Both arms of a toy robot, 200,000 a year, turn on a spindle through which a cable's plug, 5 by 2.8 mm, must pass. Measured outward along the shoulder axis from the toy's middle, the torso has 12.3 mm bearings, split front and rear, in a rib from 35.6 to 37.4 and in its wall from 49.5 to 50.7; stops wait 60 degrees either side of straight down, 9.5 mm off the axis, between the two. A driving lever with a 10.3 mm bore and a V groove 1 mm deep in its outer face sits from 28.7 to 33, and a spring 13 mm across and 8.6 mm long presses it outward from an E-clip for an 8 mm groove, so that it slips when a child forces the arm. The arm, split in the same plane, offers a slot 3.4 mm wide and 14.4 mm high from 53.8 to 57.2, and may be pulled outward with 90 N.

Acetal turns well in plastic bearings and wears little, and a moulded piece can carry all the steps, the key and the detent at once.

- The journal is 12 mm across. The bore starts at 6 mm, since the plug's diagonal is 5.7 mm, and widens to 7.4 mm behind a funnel, so the plug does not catch.
- A 10 mm neck carries lever and spring. The clip's 8 mm groove leaves 0.95 mm of wall.
- A 16 mm collar has a V ridge, 1 mm high, on its inner face for the lever's groove. Its outer face takes the pull on the arm against the torso's rib: 90 N / 63 mm² = 1.4 MPa.
- A lug 4 mm thick points down, 11.5 mm from the axis. It meets the stops when the arm is forced, and its end takes an inward push on the rib.
- A flange 3 mm thick, 14 by 18 mm, keys into the arm's slot.
- The mould parts along the axis, and a side core from the arm's end forms the bore, which widens toward that end.

CAD program (build123d, mm):

```python
"""Shoulder hub."""

import math
from functools import cache
from build123d import *

RIB_DRAFT = 0.6
LEAD = 0.4  # chamfer that leads a post, pin or shaft into its place
HUB_D, HUB_BORES, HUB_NECK, HUB_END, HUB_KEY = 12, (6, 7.4), 10, 17, (54, 57, 14, 18)  # the bore passes the hand's plug
HUB_WAIST, HUB_LUG = 24, (11.5, 37.8, 47.4)  # where the bore steps; the stop lug's reach and ends
HUB_LUG_T = 4
LEVER_X = 28.7
LEVER_T = 4.3
DETENT_H = 1
HUB_RIB_X = 35.6
DETENT_SPRING = (13, 1, 8.6, 16)


def slope(degrees):
    return math.tan(math.radians(degrees))


def outline(points, grow=0.0):
    """A closed wire through corners (u, v) or (u, v, radius), moved outward by grow."""
    corners = [Vector(p[0], p[1]) for p in points]
    around = lambda items: zip(items[-1:] + items[:-1], items, items[1:] + items[:1])
    sense = math.copysign(1, sum(b.cross(c).Z for _, b, c in around(corners)))
    out = lambda a, b: (b - a).normalized().cross(Vector(0, 0, sense))
    moved = [b + (out(a, b) + out(b, c)) * (grow / (1 + out(a, b).dot(out(b, c)))) for a, b, c in around(corners)]
    bends = []
    for p, (a, b, c) in zip(points, around(moved)):
        if len(p) < 3:
            bends.append([b])
            continue
        back, on = (a - b).normalized(), (c - b).normalized()
        half = math.acos(back.dot(on)) / 2
        leg = min(p[2] / math.tan(half), 0.47 * (a - b).length, 0.47 * (c - b).length)
        bends.append([b + back * leg, b + (back + on).normalized() * (leg * (1 - math.sin(half)) / math.cos(half)), b + on * leg])
    edges = []
    for _, bend, following in around(bends):
        if len(bend) == 3:
            edges.append(Edge.make_three_point_arc(*bend))
        edges.append(Edge.make_line(bend[-1], following[0]))
    return Wire(edges)


def oblong(u0, u1, v0, v1, *radius):
    return [(u0, v0, *radius), (u1, v0, *radius), (u1, v1, *radius), (u0, v1, *radius)]


def across(axis, at):
    """The sketch plane square to an axis; u, v are y, z across x; x, z across y; x, y across z."""
    return {"x": Plane.YZ.offset(at), "y": Plane.XZ.offset(-at), "z": Plane.XY.offset(at)}[axis]


def prism(points, axis, start, end, draft=0.0, grow=0.0):
    """An outline drawn along an axis from start to end; it widens by its draft on the way."""
    if not draft:
        return Solid.extrude(Face(across(axis, start) * outline(points, grow)), across(axis, end).origin - across(axis, start).origin)
    spread = abs(end - start) * slope(draft)
    return Solid.make_loft([across(axis, start) * outline(points, grow), across(axis, end) * outline(points, grow + spread)], ruled=True)


def turned(points, plane=Plane.XZ, axis=Axis.Z):
    """An outline (radius, height) revolved about its axis."""
    return Solid.revolve(Face(plane * outline(points)), 360, axis)


def detent_teeth(play=0.0):
    """A V ridge across the collar's inner face, on the lever's side; z runs along the hub, x along the lever."""
    face_z = LEVER_X + LEVER_T
    ridge = [(-1.3 - play, face_z), (1.3 + play, face_z), (0.4 + play, face_z - DETENT_H - play), (-0.4 - play, face_z - DETENT_H - play)]
    return prism(ridge, "x", -7.4 - 30 * play, 7.4 + 30 * play)


HUB_CLIP = (LEVER_X - DETENT_SPRING[2], 1.0, 8)  # its face, thickness and groove: DIN 6799 8


def hub_bore(end):
    """It widens all the way from the inner end, with a funnel at its step."""
    narrow, wide = (d / 2 for d in HUB_BORES)
    return turned([(0, HUB_END - 1), (narrow, HUB_END - 1), (narrow + 0.08, HUB_WAIST - 1.5), (wide, HUB_WAIST), (wide + (end - HUB_WAIST) * slope(RIB_DRAFT), end), (0, end)])


@cache
def make_shoulder_hub():
    """A hollow spindle for the hand's cable. z runs outward along the shoulder axis from the toy's middle; with the arm hanging, y points up and x across the split between front and rear."""
    (x0, x1, tall, wide), (clip, thick, groove_d), flange = HUB_KEY, HUB_CLIP, LEVER_X + LEVER_T
    r, n = HUB_D / 2, HUB_NECK / 2
    with BuildPart() as hub:
        add(turned([(0, HUB_END), (n - 0.5, HUB_END), (n, HUB_END + 0.5), (n, clip - thick - 0.05), (groove_d / 2, clip - thick - 0.05), (groove_d / 2, clip), (n, clip), (n, flange), (8, flange),
                    (8, HUB_RIB_X - 0.45 - LEAD), (8 - LEAD, HUB_RIB_X - 0.45), (r, HUB_RIB_X - 0.35), (r, x0 + 1), (0, x0 + 1)]))
        add([prism(oblong(-tall / 2, tall / 2, x0, x1), "x", 0, way * wide / 2, -RIB_DRAFT) for way in (1, -1)])
        add(detent_teeth())
        reach, start, end = HUB_LUG
        lug = [(-HUB_LUG_T / 2, start + LEAD), (LEAD - HUB_LUG_T / 2, start), (HUB_LUG_T / 2 - LEAD, start), (HUB_LUG_T / 2, start + LEAD), (HUB_LUG_T / 2, end), (-HUB_LUG_T / 2, end)]
        add(prism(lug, "y", 0, -reach))  # stop lug; with the collar it takes the end thrust
        add(hub_bore(x1), mode=Mode.SUBTRACT)
    return hub.part


result = make_shoulder_hub()
```
